- Rear section of a 60 mm servo motor; holds brake and rear bearing, carries the encoder.
- Datum: front joint face on the shaft axis; z rearward, y to the sockets, angles from x.
- Frame: 60 square, corners recessed to 39 flats, bore 56; O-ring 54 × 1. M3 tie screws at (16, 26.7) and each quarter turn, washers at z 36.
- Brake: Ø51.5, rear face z 32.5; M2.5 × 16 screws from behind, radius 22.3, at 60, 170, 310°.
- Bearing sleeve: Ø31.05, z 32.8 to 42.4, pressed; wave washer inside it, resting on the housing at z 42.4.
- Encoder at z 44: pilot Ø22.5, shifts 0.25; M2.5 screws, radius 21.5, at 32 and 212°. Cover: M3 at (26.7, 16) and quarter turns.
- Brake socket: seat y 29.45, centre x 11, z 11, base 16.5 × 19; tongue 2.8 × 5.6 along z; M2 at x 5.7, z 4.4 and x 11.5, z 17.6.
- Bearing 93 N, brake 1.95 N m; IP65, 100 °C.
- 20,000 yearly.

Three stepped seats inside a recessed square suit a die casting, and 20,000 a year pays for the die. I take A380 with 0.75° of draft outside and turn these seats from about 0.5 mm of stock, so that spigot, brake bore and sleeve seat run true.

The spigot is 55.96 mm across. Its groove, 0.8 mm below the frame's bore, squeezes the 1 mm cord by 20 %. The brake is centred in a 51.6 mm bore and rests at z 32.5 on the bearing boss, an outer ledge and three 6 mm ribs under its screws; between them the casting is hollow. The boss has 2.8 mm of wall round the 31 mm sleeve seat, and a 23 mm opening lets the encoder's pilot shift.

Four rear notches take the tie screws' heads. The brake socket gets a milled level seat. Its M2 holes are blind with flat floors, 3.3 mm deep, because a drill point would eat into the last 0.8 mm over the brake's bore. The outside is painted.

The model, in FreeCAD:

```python
"""Brake housing."""

import math
import FreeCAD as App
import Part
from FreeCAD import Vector

SIDE = 60
FLAT = 39  # each side, between the corner recesses
COVE_R = 5
EDGE_R = 1.2
CAST_DRAFT = 0.75
CAST_STOCK = 0.5  # on every turned face
LEAD_IN = 0.3
BRACKET_L = 17.5
FRAME_L = 61
HOUSING_L = 44
FRAME_Z = BRACKET_L
HOUSING_Z = FRAME_Z + FRAME_L
SCREW_ALONG, SCREW_OUT = 16, 26.7  # tie screws on one side of each recess, cover screws on the other
COARSE = {2: 0.4, 2.5: 0.45, 3: 0.5, 4: 0.7}  # ISO 261 pitches
CLEAR = {2: 2.4, 2.5: 2.9, 3: 3.4}  # ISO 273 holes
FRAME_BORE = 56
SPIGOT_D = FRAME_BORE - 0.04
SPIGOT_L = 2.7
RING_GROOVE_D, RING_GROOVE_W, RING_GROOVE_AT = 54.4, 1.4, 0.6
BRAKE_D = 51.5
MOUNT_AT, MOUNT_ANGLES = 22.3, (60, 170, 310)  # uneven, so that the brake fits only with its terminal under the socket
REAR_BEARING = (12, 17.1, 17.7, 28, 8)
REAR_SEAT_D, REAR_HOLE_D, REAR_BOSS_D = 31, 23, 36.6
BRAKE_SEAT = 32.5
REAR_BEARING_AT = 33
WAVE_H = 1.4
REAR_WALL = 4
WAVE_AT = REAR_BEARING_AT + REAR_BEARING[4]
HOUSING_BORE, MOUTH_D, MOUTH_L = BRAKE_D + 0.1, 52.4, 5  # the bore centres the magnet body; the mouth ends before the brake socket's screws
CORED_D, BORE_DRAFT, BRAKE_RIB_W = 51.4, 1.2, 6
HEAD_BORE_D, HEAD_BORE_DEPTH = 5.2, 2.4
NOTCH_AT, NOTCH_R, NOTCH_DRAFT = 36, 3.3, 1.7
COVER_THREAD = 8
BASE_SCREW_AT = 21.5
BASE_SCREW_CLOCK = 32
BRAKE_AT = (11, 29.45, 89.5)
BRAKE_BASE = (16.5, 19, 4.3)
PIN_PITCH = 3
EAR_Y = 6.6
BRAKE_SOCKET_THREAD, BRAKE_SOCKET_DRILLED = 2.7, 3.3  # with a flat floor, in the thin wall over the brake
BRAKE_SCREWS = [(-5.3, EAR_Y), (0.5, -EAR_Y)]
WINDOW_W = 3
TONGUE_W = 2.8
BRAKE_TONGUE_L = PIN_PITCH + TONGUE_W - 0.2
SEAT_MARGIN, SEAT_R = 0.3, WINDOW_W / 2
ORIGIN, Z_AXIS = Vector(0, 0, 0), Vector(0, 0, 1)


def slope(degrees):
    return math.tan(math.radians(degrees))


def polar(radius, degrees):
    return radius * math.cos(math.radians(degrees)), radius * math.sin(math.radians(degrees))


def four_ways(x, y):
    return [(x, y), (-y, x), (-x, -y), (y, -x)]


def socket_plane(at, start=0):
    """A socket's seat, on a piece whose origin lies at Z = start."""
    return App.Placement(Vector(at[0], at[1], at[2] - start), App.Rotation(Vector(1, 0, 0), -90))


TIE_SCREWS = four_ways(SCREW_ALONG, SCREW_OUT)
COVER_SCREWS = four_ways(SCREW_OUT, SCREW_ALONG)
BRAKE_MOUNTS = [polar(MOUNT_AT, a) for a in MOUNT_ANGLES]
BASE_SCREWS = [polar(BASE_SCREW_AT, BASE_SCREW_CLOCK + 180 * k) for k in range(2)]


def rounded_wire(points, radii):
    """A closed wire through the points, each corner rounded to its radius (0 keeps it sharp)."""
    n = len(points)
    arcs, starts, ends = [], [], []
    for k, (p, r) in enumerate(zip(points, radii)):
        if not r:
            arcs.append(None)
            starts.append(p)
            ends.append(p)
            continue
        a = (points[k - 1] - p).normalize()
        b = (points[(k + 1) % n] - p).normalize()
        half = a.getAngle(b) / 2
        setback = r / math.tan(half)
        middle = p + (a + b).normalize() * (r / math.sin(half) - r)
        starts.append(p + a * setback)
        ends.append(p + b * setback)
        arcs.append(Part.Arc(starts[k], middle, ends[k]).toShape())
    edges = []
    for k in range(n):
        if arcs[k]:
            edges.append(arcs[k])
        edges.append(Part.LineSegment(ends[k], starts[(k + 1) % n]).toShape())
    return Part.Wire(edges)


def rectangle(x0, y0, x1, y1, z=0, radius=0):
    corners = [Vector(x0, y0, z), Vector(x1, y0, z), Vector(x1, y1, z), Vector(x0, y1, z)]
    return rounded_wire(corners, [radius] * 4)


def half_section(points, rounded=(), radius=0):
    """A closed (r, z) outline to revolve about Z; the corners numbered in rounded get the radius."""
    radii = [radius if k in rounded else 0 for k in range(len(points))]
    return Part.Face(rounded_wire([Vector(r, 0, z) for r, z in points], radii))


def drill_depth(size, thread):
    """Full-diameter depth of the tap drill under a blind thread."""
    return thread + 3 * COARSE[size]


def tapped_hole(size, thread, drilled=None, flat=False):
    """The room of a blind thread that runs from z = 0 down, with the tap drill's point or a flat floor."""
    core, depth = (size - COARSE[size]) / 2, drilled or drill_depth(size, thread)
    point = 0 if flat else core / slope(70)
    section = half_section([(0, 0), (size / 2, 0), (size / 2, -thread), (core, -thread), (core, -depth), (0, -depth - point)])
    return section.revolve(ORIGIN, Z_AXIS, 360)


def body_outline(z, inset=0):
    """The square with recessed corners that all three sections share."""
    side, flat = SIDE / 2 - inset, FLAT / 2 - inset
    corner = [(side, flat), (flat, flat), (flat, side)]
    points = [Vector(*four_ways(x, y)[k], z) for k in range(4) for x, y in corner]
    return rounded_wire(points, [EDGE_R - inset, COVE_R + inset, EDGE_R - inset] * 4)


def drafted_body(start, length, inset=0):
    """The two end sections of a length of that outline, narrowing to the rear as it leaves a die."""
    return [body_outline(start + z, inset + z * slope(CAST_DRAFT)) for z in (0, length)]


def notch_outline(z, grow=0):
    """Room for the head of the first tie screw, open to the side and the recess."""
    x, y = SCREW_ALONG - NOTCH_R, SCREW_OUT - NOTCH_R
    return rectangle(x - grow, y - grow, x + 5 * NOTCH_R + grow, y + 4 * NOTCH_R + grow, z, NOTCH_R + grow)


def spigot_profile():
    """(r, distance from the joint face) along a spigot and its O-ring groove."""
    r, g = SPIGOT_D / 2, RING_GROOVE_D / 2
    far = RING_GROOVE_AT + RING_GROOVE_W
    return [(r, 0), (r, RING_GROOVE_AT), (g, RING_GROOVE_AT), (g, far), (r, far), (r, SPIGOT_L - LEAD_IN), (r - LEAD_IN, SPIGOT_L)]


def window_outline(length):
    """The milled slot that takes a socket's tongue of that length."""
    r = WINDOW_W / 2
    h = (length + WINDOW_W - TONGUE_W) / 2 - r
    return Part.Wire([
        Part.Arc(Vector(r, h, 0), Vector(0, h + r, 0), Vector(-r, h, 0)).toShape(),
        Part.LineSegment(Vector(-r, h, 0), Vector(-r, -h, 0)).toShape(),
        Part.Arc(Vector(-r, -h, 0), Vector(0, -h - r, 0), Vector(r, -h, 0)).toShape(),
        Part.LineSegment(Vector(r, -h, 0), Vector(r, h, 0)).toShape(),
    ])


def housing_casting():
    s, floor, mouth = CAST_STOCK, HOUSING_L - REAR_WALL, -SPIGOT_L - CAST_STOCK
    top, seat, hole, shoulder = BRAKE_SEAT - s, REAR_SEAT_D / 2 - s, REAR_HOLE_D / 2 - s, WAVE_AT + WAVE_H - s

    outer = [(0, mouth), (CORED_D / 2, mouth), (CORED_D / 2 - (floor - mouth) * slope(BORE_DRAFT), floor), (REAR_BOSS_D / 2 + 0.5, floor), (REAR_BOSS_D / 2, top)]
    inner = [(seat + 0.3, top), (seat - 0.3, shoulder), (hole + 0.2, shoulder), (hole, HOUSING_L + s), (0, HOUSING_L + s)]
    room = half_section(outer + inner, (2, 3, 6), 1.2).revolve(ORIGIN, Z_AXIS, 360)

    # three ribs carry the brake
    height = floor - top + 1
    sections = []
    for z, grow in ((top, 0), (top + height, height * slope(3))):
        along, across = BRAKE_RIB_W + grow, BRAKE_RIB_W / 2 + grow
        sections.append(rectangle(MOUNT_AT - along, -across, MOUNT_AT + along, across, z))
    rib = Part.makeLoft(sections, True, True)
    for a in MOUNT_ANGLES:
        room = room.cut(rib.rotated(ORIGIN, Z_AXIS, a))

    height = HOUSING_L - NOTCH_AT + 2 * s
    notch = Part.makeLoft([notch_outline(NOTCH_AT), notch_outline(NOTCH_AT + height, height * slope(NOTCH_DRAFT))], True, True)

    casting = Part.makeLoft(drafted_body(-s, HOUSING_L + 2 * s), True, True)
    casting = casting.fuse(Part.makeCone(SPIGOT_D / 2 + s - 0.15, SPIGOT_D / 2 + s, SPIGOT_L, Vector(0, 0, mouth)))
    casting = casting.cut(room)
    for k in range(4):
        casting = casting.cut(notch.rotated(ORIGIN, Z_AXIS, 90 * k))
    return casting


def housing_bores():
    """(r, z) from the mouth along the brake's bore and seat, the sleeve's seat and the encoder's pilot bore."""
    mouth, bore, seat, hole, c = MOUTH_D / 2, HOUSING_BORE / 2, REAR_SEAT_D / 2, REAR_HOLE_D / 2, LEAD_IN
    step, shoulder = MOUTH_L - SPIGOT_L, WAVE_AT + WAVE_H
    return [(mouth, -SPIGOT_L), (mouth, step), (bore, step + 1), (bore, BRAKE_SEAT), (seat + c, BRAKE_SEAT), (seat, BRAKE_SEAT + c), (seat, shoulder), (hole, shoulder)]


hole, c = REAR_HOLE_D / 2, LEAD_IN
turned = [(SIDE, 0), *[(r, -z) for r, z in spigot_profile()], *housing_bores(), (hole, HOUSING_L - c), (hole + c, HOUSING_L), (SIDE, HOUSING_L)]
housing = housing_casting().common(half_section(turned).revolve(ORIGIN, Z_AXIS, 360))

for x, y in TIE_SCREWS:
    housing = housing.cut(Part.makeCylinder(CLEAR[3] / 2, HOUSING_L + 2, Vector(x, y, -1)))
cover_hole = tapped_hole(3, COVER_THREAD)
for x, y in COVER_SCREWS:
    housing = housing.cut(cover_hole.translated(Vector(x, y, HOUSING_L)))
for x, y in BRAKE_MOUNTS:
    housing = housing.cut(Part.makeCylinder(CLEAR[2.5] / 2, HOUSING_L - BRAKE_SEAT + 2, Vector(x, y, BRAKE_SEAT - 1)))
    housing = housing.cut(Part.makeCylinder(HEAD_BORE_D / 2, HEAD_BORE_DEPTH + 1, Vector(x, y, HOUSING_L - HEAD_BORE_DEPTH)))
for x, y in BASE_SCREWS:
    housing = housing.cut(Part.makeCylinder(2.5 / 2, REAR_WALL + 2, Vector(x, y, HOUSING_L - REAR_WALL - 1)))

socket = socket_plane(BRAKE_AT, HOUSING_Z).toMatrix()
# level seat of the brake socket
w, h = BRAKE_BASE[0] / 2 + 2 + SEAT_MARGIN, BRAKE_BASE[1] / 2 + SEAT_MARGIN
seat = Part.Face(rectangle(2 - w, -h, 2 + w, h, 0, SEAT_R)).extrude(Vector(0, 0, 1))
housing = housing.cut(seat.transformed(socket))
window = Part.Face(window_outline(BRAKE_TONGUE_L)).extrude(Vector(0, 0, -SIDE / 6))
housing = housing.cut(window.transformed(socket))
socket_hole = tapped_hole(2, BRAKE_SOCKET_THREAD, BRAKE_SOCKET_DRILLED, flat=True)
for x, y in BRAKE_SCREWS:
    housing = housing.cut(socket_hole.translated(Vector(x, y, 0)).transformed(socket))

result = housing.removeSplitter()
Part.show(result)
```
